This part closes the top of an indoor switchboard cabinet, 914.4 mm wide and 609.6 mm deep, with other cabinets allowed hard against its sides. Positions count from the middle of the top, x to the right and y to the rear. It rests on the frame and is held by M6 screws at x 0 and ±304.8, y ±260.8 mm. M10 lifting bolts pass through at x ±435.2, y ±127 mm and clamp it. The installer must be able to open up to four entries for 3½ in conduit (103 mm holes) at x ±76.2 and ±228.6, y 25 mm, without a hole saw. Unused entries must stay shut, with no slit. 1000 are needed a year.

The frame carries the load, so the roof only has to cover: a flat 1.5 mm steel sheet, 914.4 x 609.6 mm and about 6.6 kg. It has no flanges, because a flange outside the frame would foul the next cabinet.

The turret punches six 7 mm holes for the M6 screws and four 11 mm holes for the lifting bolts. The same machine makes the conduit entries. Each 103 mm disc is pushed down by 1 mm of the 1.5 mm thickness and not parted. The remaining 0.5 mm holds the disc all round, so there is no slit, yet a hammer blow breaks it out. Cutting the outline and leaving small bridges would open a gap over live cables.

Powder coating follows the punching.

The part in CadQuery (millimetres):

```python
"""Roof."""

import cadquery as cq

PITCH = 38.1
WIDTH = 24 * PITCH
DEPTH = 16 * PITCH
SIDE_X = WIDTH / 2
MID_Y = DEPTH / 2
SKIN_T = 1.5
CLEAR = 7
M10_CLEAR = 11
RAIL_FOOT_Y = 44
ROOF_SCREW_XS = (-304.8, 0, 304.8)
SIDE_RAIL_X = SIDE_X - 22  # the line of its holes
SIDE_BOLT_Y = 127
CONDUIT_D, CONDUITS = 103, [(n * PITCH, 25) for n in (-6, -2, 2, 6)]  # knockouts for 3 1/2 in conduit, 30% full
KNOCKOUT_SHEAR = 1


def half_shear(body, points, d, h, t):
    """Pushes round patches of the sheet that lies on XY down by h, without parting it."""
    pushed = cq.Workplane("XY").pushPoints(points).circle(d / 2).extrude(-h)
    recesses = cq.Workplane("XY").workplane(offset=t).pushPoints(points).circle(d / 2).extrude(-h)
    return body.union(pushed).cut(recesses)


def grid(xs, ys):
    return [(x, y) for x in xs for y in ys]


def both(size, about=0):
    return about - size, about + size


part = (
    cq.Workplane("XY")
    .box(WIDTH, DEPTH, SKIN_T, centered=(True, True, False))
    .faces(">Z")
    .workplane()
    .pushPoints(grid(ROOF_SCREW_XS, both(MID_Y - RAIL_FOOT_Y)))
    .hole(CLEAR)
    .pushPoints(grid(both(SIDE_RAIL_X), both(SIDE_BOLT_Y)))
    .hole(M10_CLEAR)
)

result = half_shear(part, CONDUITS, CONDUIT_D, KNOCKOUT_SHEAR, SKIN_T)
```
